We need the front of an indoor wall battery, 2,000 a year, to close a steel rear box 569.2 mm wide and 719.2 high whose front edge lies 37 mm behind the front face; inside that edge, lips 566.8 x 716.8 overall reach forward to 22 mm behind the face and take M3 screws 30 mm behind it, at 85 and 255 mm either side of centre along top and bottom, and at heights 30, 195, 360, 525 and 690 up both sides. Measured from the bottom edge and the centreline, it must show a display lens 69 x 39 at height 606, carry the display's board on four M2.5 posts 51.5 mm either side at heights 577 and 640, let through four 8 mm keys 49.5 mm to the left at heights 588.5 to 618.5, and hold a 22 mm push button at height 670. People brush past it, and it should sit flush with the box.

A shallow lid with few openings, at 2,000 a year, suits laser-cut and folded DC01. I use 1.2 mm sheet, powder coated, and make it 570 x 720 and 36.5 deep, which leaves 0.5 mm to the box's edge and 0.4 mm over the lips on each side for paint and bending error.

The upright edges are rolled to a 20 mm radius, kind to passers-by. The roll ends 2 mm before the lips begin, so the cover still seats on flat sides. The top and bottom are folded, and their ends reach out over the rolls, where they are welded and ground. Small reliefs separate the two kinds of bend.

The screw holes are countersunk only 0.8 mm deep, so 0.4 mm of sheet stays under each cone. The window is 70 x 40, 0.5 mm clear of the lens all round. The key holes are 8.8 mm, and the button's hole is 22.3.

The model, in CadQuery:

```python
"""Cover. Front with rolled upright edges; the folded ends reach out over the rolls, where they are welded and ground."""

import cadquery as cq

THIN = 1.2
WIDTH = 570
HEIGHT = 720
COVER_R = 20
COVER_DEPTH = 36.5
CORNER_GAP = 0.2  # between the rolls and the ends that reach over them; the welds that close it aren't drawn
EAR_Y = 1.8  # where the cover's ends begin over its rolls
SCREW_Y = 30
END_SCREWS = [170 * (k - 1.5) for k in range(4)]
SIDE_SCREWS = [165 * (k - 2) for k in range(5)]  # from half height
SINK_DEPTH = 0.8  # of countersinks in thin sheet
FLAT_HEAD = {2.5: 4.7, 3: 5.6}
BUTTON_Z = 670
WINDOW, WINDOW_Z = (70, 40), 606
PANEL_HOLES, PANEL_Z = (103, 63), 608.5
KEY_X = -49.5
KEY_ZS = [618.5 - 10 * k for k in range(4)]
KEY_D = 8
UP = (True, False, False)
SIDES = (-1, 1)


def folded(width, length, radius):
    """A sheet with its face on y = 0, folded back at both ends of its width; radius is that of the outside."""
    def block(inset):
        return (
            cq.Workplane("XY", origin=(0, inset, 0))
            .box(width - 2 * inset, COVER_DEPTH - inset, length, centered=(True, False, True))
            .edges("|Z and <Y")
            .fillet(radius - inset)
        )

    return block(0).cut(block(THIN))


def countersink(d):
    """Hole diameter, head diameter and angle for a flat head in thin sheet."""
    head = FLAT_HEAD[d]
    return head - 2 * SINK_DEPTH, head, 90


half, zone, seam = WIDTH / 2, 2 * THIN, THIN + CORNER_GAP
fold = half - COVER_R - zone

cover = folded(WIDTH, HEIGHT - 2 * seam, COVER_R).translate((0, 0, HEIGHT / 2))
for z in (0, HEIGHT):
    relief = cq.Workplane("XY", origin=(0, 0, z)).box(2 * (fold + THIN), 2 * zone, 2 * zone)
    cover = cover.cut(relief)  # bend reliefs

ends = (
    folded(HEIGHT, 2 * fold, 2 * THIN)
    .rotate((0, 0, 0), (0, 1, 0), 90)
    .translate((0, 0, HEIGHT / 2))
)
cover = cover.union(ends)

ears = (
    cq.Workplane("XY")
    .box(WIDTH, COVER_DEPTH, THIN, centered=UP)
    .edges("|Z and <Y")
    .fillet(COVER_R)
    .cut(cq.Workplane("XY").box(WIDTH, EAR_Y, THIN, centered=UP))
    .cut(cq.Workplane("XY").box(2 * (fold + THIN), zone, THIN, centered=UP))
)
cover = cover.union(ears).union(ears.translate((0, 0, HEIGHT - THIN)))

window = (
    cq.Workplane("XZ", origin=(0, 0, WINDOW_Z))
    .rect(*WINDOW)
    .extrude(-THIN)
    .edges("|Y")
    .fillet(0.6)
)
cover = (
    cover.cut(window)
    .copyWorkplane(cq.Workplane("XZ"))
    .pushPoints([(0, BUTTON_Z)])
    .hole(22.3, THIN)  # 22 mm hole
    .pushPoints([(KEY_X, z) for z in KEY_ZS])
    .hole(KEY_D + 0.8, THIN)
    .center(0, PANEL_Z)
    .rarray(*PANEL_HOLES, 2, 2)
    .cskHole(*countersink(2.5), depth=THIN)
)

for s in SIDES:
    end = cq.Plane((0, SCREW_Y, (1 + s) * HEIGHT / 2), (1, 0, 0), (0, 0, s))
    side = cq.Plane((s * half, SCREW_Y, HEIGHT / 2), (0, 0, 1), (s, 0, 0))
    for plane, screws in ((end, END_SCREWS), (side, SIDE_SCREWS)):
        cover = (
            cover.copyWorkplane(cq.Workplane(plane))
            .pushPoints([(p, 0) for p in screws])
            .cskHole(*countersink(3), depth=THIN)
        )

result = cover
```
